- An energy chain 170 wide and 70 high lays its lower run down in this part and lifts it off again as a gantry travels.
- Datum: y along the run, from the chain's fixed end.
- The run lies on it from y = 0 to 5,650. The chain must not wander off sideways.
- The fixed end has two M6 threads, 8 deep, at y = 25 and 67 either side of the middle; they are reached from below.
- Five brackets carry it from below, at y = 115 to 5,515, 1,350 apart, each 230 long across the run. It is welded to them.
- Load: 15 kg a metre, and 1 kN from a foot between two brackets.
- Chips and coolant fall on it.
- Six a year.

The chain needs a floor and two low walls for nearly 6 m, and that is a channel laid on its back. I saw 5,680 from a channel of 220 x 80 that is folded from 6 mm S235 plate. The rolled channel of that size won't do: its flanges are 12.5 mm thick with large rounds at their roots, which leave only about 167 of flat floor, and the chain is 170 wide. The folds are drawn square but come out round, about 6 inside, which the chain doesn't reach. Inside it is 208 wide, which leaves the chain 19 on each side. The sides stand 74 above the floor, just over the chain's height, so a swaying run can't climb out.

The sides also make it stiff. With 1 kN in the middle of a 1,350 span, the bending moment is 337 N m; the section modulus is about 20,700 mm³, so the stress is 16 MPa.

Two holes of 6.6 take the chain's end screws, 50 from the sawn end. M6 x 12 screws through the 6 mm floor leave 6 mm in the threads. The sawn ends are broken by 0.3.

The part in FreeCAD (millimetres):

```python
"""X chain tray.

x runs along it from its middle, which lies 2815 from the chain's fixed end (the brief's y = 0); y runs across, and z up from its underside.
X_CHAIN_END and X_TRAY_Y count from the machine's middle.
"""

import FreeCAD as App
import Part
from FreeCAD import Vector

THROUGH = 4000                      # deeper than any piece
EDGE_BREAK = 0.3
CHAINS = {"X": (170, 70, 250, 125), "Y": (150, 70, 200, 100), "Z": (86, 70, 150, 70)}
X_CHAIN_END = 770
TRAY = (220, 80, 6)
CLEAR = {3: 3.4, 4: 4.5, 5: 5.5, 6: 6.6, 8: 9, 10: 11, 12: 13.5, 14: 15.5, 16: 17.5, 20: 22}


def holes(shape, d, points):
    """Holes at points, through all."""
    drills = [Part.makeCylinder(d / 2, 2 * THROUGH, Vector(x, y, -THROUGH)) for x, y in points]
    return shape.cut(drills)


def break_ends(bar):
    """Chamfers both sawn ends of a bar along x."""
    box = bar.BoundBox
    edges = [e for e in bar.Edges
             if e.CenterOfMass.x < box.XMin + 0.01 or e.CenterOfMass.x > box.XMax - 0.01]
    return bar.makeChamfer(EDGE_BREAK, edges)


X_TRAY_L = 5680
X_TRAY_Y = 3585


def chain_bolts(axis, end, way, y=0):
    """The two screws of a chain's end link, which runs back from its end."""
    return [(end + way * 25, y + s * (CHAINS[axis][0] / 2 - 18)) for s in (-1, 1)]


length = X_TRAY_L
bolts = chain_bolts("X", X_CHAIN_END - X_TRAY_Y, 1)

width, height, wall = TRAY
channel = Part.makeBox(length, width, height, Vector(-length / 2, -width / 2, 0))
inside = Part.makeBox(length + 2, width - 2 * wall, height,
                      Vector(-length / 2 - 1, -width / 2 + wall, wall))
channel = channel.cut(inside)
channel = break_ends(channel)
channel = holes(channel, CLEAR[6], bolts)

result = channel
Part.show(result)
```
